A restaurant robot has a round plastic skirt about 3 kg in mass, carried by four hangers under its steel chassis. Heights are from the floor, radii from the robot's vertical axis.
- Chassis: underside at 70 mm, rim at radius 268. Two M5 threads for each hanger at radius 246, 18 mm apart.
- Skirt: an inward lip, open inside radius 275. An M6 rivet nut at radius 286 has its flange's face at 24 mm, looking down.
- Moulded skirts differ in size: the nut may stand 3 mm further in or out.
- A foot or chair may push the hem with 100 N, all on one hanger.
- Nothing of the hanger below 18 mm or beyond radius 305.
- Mop water; ankles pass close by.
- 800 a year.

The hanger has to step down from 70 to 24 mm and outward under the lip, so it is a Z of 3 mm S235, laser-cut, bent twice and painted. Its leg lies flush with the chassis rim, 7 mm inside the lip's opening.

Pushed sideways at the foot, 100 N acts 46 mm below the upper flange. At the two 5.5 mm screw holes, 25 mm of the 36 mm width is left: 4,600/(25 × 3²/6) = 123 MPa, about half of yield. Thinner sheet of 2 mm would reach 276 MPa and bend.

The foot has a radial slot, 13 × 7 mm, which gives the M6 screw its 3 mm each way. The foot runs on to radius 298, so that a wide washer can bear on both sides of the slot. Its outer corners are rounded at 14 mm, because ankles come near them.

The part in build123d (millimetres):

```python
"""Skirt hanger."""

from build123d import *

SIDES = (1, -1)  # left, right
Z = Vector(0, 0, 1)
CLEAR = {3: 3.4, 4: 4.5, 5: 5.5, 6: 6.6, 8: 9}  # ISO 273, medium
SKIRT_Z = 25
SKIRT_SCREW_R = 286
RIVET_NUT_HEAD = 1
CHASSIS_R = 268
CHASSIS_Z = 70
HANGER_T, HANGER_W, HANGER_SCREW_R, HANGER_HOLES, HANGER_EYE, HANGER_CORNER = 3, 36, 246, 18, (13, 7), 14


def bent(line, t, plane):
    """The section of sheet t thick, bent at an inside radius of t, that lies to the left of the line."""
    points = [Vector(p) for p in line]
    ways = [(b - a).normalized() for a, b in zip(points, points[1:])]
    lefts = [Z.cross(w) for w in (ways[0], *ways, ways[-1])]
    inner = [p + (a + b) * (t / (1 + a.dot(b))) for p, a, b in zip(points, lefts, lefts[1:])]
    with BuildSketch() as section:
        Polygon(*points, *inner[::-1], align=None)
        for k in range(1, len(points) - 1):
            to_left = ways[k - 1].cross(ways[k]).Z > 0
            for corner, radius in ((points[k], t * (1 + to_left)), (inner[k], t * (2 - to_left))):
                fillet(section.vertices().sort_by_distance(corner)[0], radius)
    return plane * section.sketch


HANGER_Z = SKIRT_Z - RIVET_NUT_HEAD - HANGER_T

top, leg = CHASSIS_Z - HANGER_T, CHASSIS_R - HANGER_T
section = bent([(HANGER_SCREW_R - 9, top), (leg, top), (leg, HANGER_Z), (SKIRT_SCREW_R + 12, HANGER_Z)], HANGER_T, Plane.XZ)
with BuildPart() as hanger:
    extrude(section, HANGER_W / 2, both=True)
    fillet(hanger.edges().filter_by(Axis.Z).group_by(Axis.X)[-1], HANGER_CORNER)
    with Locations(*[(HANGER_SCREW_R, s * HANGER_HOLES / 2, CHASSIS_Z) for s in SIDES]):
        Hole(CLEAR[5] / 2, HANGER_T)
    with BuildSketch(Plane.XY.offset(HANGER_Z)):
        with Locations((SKIRT_SCREW_R, 0)):
            SlotOverall(*HANGER_EYE)
    extrude(amount=HANGER_T, mode=Mode.SUBTRACT)

result = hanger.part
```
